This cover closes the tail of a robotic mower above its rear axle and carries the end panel. Sizes in mm; x forward, z up, origin on the ground under the middle of the axle.

- It lies on a flat deck at z 224 (x -63 to 72, y ±122). Four 4.2 screws at x 24 and 60, y ±64, clamp it under the carrying handle's foot, which stays within y ±100. At most 4 may lie between foot and deck.
- The handle is pulled up with 150 N at x -86.
- End panel: four 4.2 screws at y ±60 and ±170, z 202, driven rearward from inside. Its seats are at x -89.75.
- The axle beam (x ±35, top at z 176) passes out at both sides and rocks 5 degrees about y 0, z 165.
- The chassis flange's corner is at x 73, y ±214, z 200 to 203.
- Tyres come in to y ±230. The next cover starts at x 74.
- Outdoors, hosed down; 40,000 needed yearly.

A large shell that is open below suits injection moulding, here in PP-GF30 with 3 mm walls.

The handle's foot sits in a recess whose floor lies flat on the deck. The lifting load then only squeezes this floor between foot and deck and never bends the shell. The recess's flanks lean outward, so they leave the mould freely.

The sides stand at y ±216, inside the tyres. At full roll the beam's top reaches about z 195 there, so each side has an arch up to about z 220 over it. Ahead of the arch the edge steps down to z 204.6, just over the chassis flange.

The end panel's screws need holes across the mould's pull. I make them slots that are open at the lower hem and narrow upward from 8.3 to 4.6 mm, so they need no slides. The long upper edges are rounded by 7 mm and the inside corners by 1.5 mm.

CAD program (CadQuery, mm):

```python
"""Rear box."""

import math
import cadquery as cq

WALL = 3.0
COVE = 1.5
CLEAR = {2.9: 3.4, 3.5: 4.0, 4.2: 4.8, 4.8: 5.4, 3: 3.4, 4: 4.5, 5: 5.5, 6: 6.6}
SPIGOT = 1.6
RIM_Z = 203
LID_Z = RIM_Z + SPIGOT
REAR_DECK_Z = 224
SEAM_X = 72
PLATEAU = ((SEAM_X, 216, 231), (272, 216, 219), (SEAM_X, 116, 246.5))
HANDLE_SCREWS = [(x, sy * 64) for x in (24, 60) for sy in (1, -1)]
BOX_BACK, BOX_HEM, BOX_FLOOR = -90, 177, 227
END_SCREWS, END_SCREW_Z = (-170, -60, 60, 170), 202
TOP = 300  # above everything


def reach(p, q, z, shift=0.0):
    """How far out the line p-q is at height z, after a move square to itself."""
    slope = (q[0] - p[0]) / (q[1] - p[1])
    return p[0] + slope * (z - p[1]) + shift * math.hypot(1, slope)


def hull(inset=0.0, over=0.0):
    """The box as a solid block; the walls and roof move in by inset, the open ends move out by over."""
    hem = BOX_HEM - over

    # front view: the leaning sides
    low, high = (reach((216, BOX_HEM), (214.5, 235), z, -inset) for z in (hem, TOP))
    sides = (
        cq.Workplane("YZ")
        .polyline([(-low, hem), (low, hem), (high, TOP), (-high, TOP)])
        .close()
        .extrude(300, both=True)
    )

    # side view: the back and the open front
    back = [(reach((BOX_BACK, BOX_HEM), (BOX_BACK + 0.8, 255), z, inset), z) for z in (hem, TOP)]
    front = [(reach((SEAM_X + 1.8, BOX_HEM), (SEAM_X - 2.2, 255), z, over), z) for z in (TOP, hem)]
    ends = cq.Workplane("XZ").polyline(back + front).close().extrude(300, both=True)

    # the roof, drawn square to its falling ridge
    (x0, y0, z0), (x1, _, z1), (_, y2, z2) = PLATEAU
    fall, pitch = (z0 - z1) / (x1 - x0), (z2 - z0) / (y0 - y2)
    slope = pitch / math.hypot(1, fall)
    ridge = -inset * math.hypot(1, slope)
    eaves = ridge - 300 * slope
    roof = (
        cq.Workplane(cq.Plane(origin=(x0, 0, z0 + pitch * y0), xDir=(0, 1, 0), normal=(1, 0, -fall)))
        .polyline([(-300, -300), (300, -300), (300, eaves), (0, ridge), (-300, eaves)])
        .close()
        .extrude(300, both=True)
    )
    return sides.intersect(ends).intersect(roof)


def recess(grow=0.0):
    """The trough along the middle of the roof; when it grows, its lower corners become round."""
    floor = BOX_FLOOR - grow
    low, high = (reach((100, BOX_FLOOR), (124, 252), z, grow) for z in (floor, TOP))
    trough = (
        cq.Workplane("YZ")
        .polyline([(-low, floor), (low, floor), (high, TOP), (-high, TOP)])
        .close()
        .extrude(300, both=True)
    )
    return trough.faces("<Z").edges("|X").fillet(grow) if grow else trough


def inside_corner(edge):
    """The edges round the inner back wall, and the lengthwise inside corners of recess and roof."""
    at = edge.Center()
    if BOX_BACK + 2 < at.x < BOX_BACK + 4:
        return at.z > BOX_HEM + 3
    runs = [(100, BOX_FLOOR), (123.5, 247.1), (211.5, 233.4)]
    return abs(at.x) < 20 and any(math.hypot(abs(at.y) - y, at.z - z) < 1.5 for y, z in runs)


box = (
    hull()
    .edges()
    .filter(lambda e: e.Length() > 150 and abs(e.Center().y) > 200 and e.Center().z > 220)
    .fillet(7)
)
box = box.cut(recess())
box = box.cut(hull(WALL, over=1).cut(recess(WALL)))
box = box.edges().filter(inside_corner).fillet(COVE)

arch = [(-52, 170), (-32, 222), (38, 219), (50, LID_Z), (90, LID_Z), (90, 170)]
box = box.cut(cq.Workplane("XZ").polyline(arch).close().extrude(225, both=True))

for y in END_SCREWS:
    slot = [(y - 4.6, 170), (y - 2.3, END_SCREW_Z + 2.4), (y + 2.3, END_SCREW_Z + 2.4), (y + 4.6, 170)]
    box = box.cut(cq.Workplane("YZ").workplane(offset=BOX_BACK - 1).polyline(slot).close().extrude(7))

box = box.cut(
    cq.Workplane("XY")
    .workplane(offset=REAR_DECK_Z)
    .pushPoints(HANDLE_SCREWS)
    .circle(CLEAR[4.2] / 2)
    .extrude(WALL)
)

result = box
```
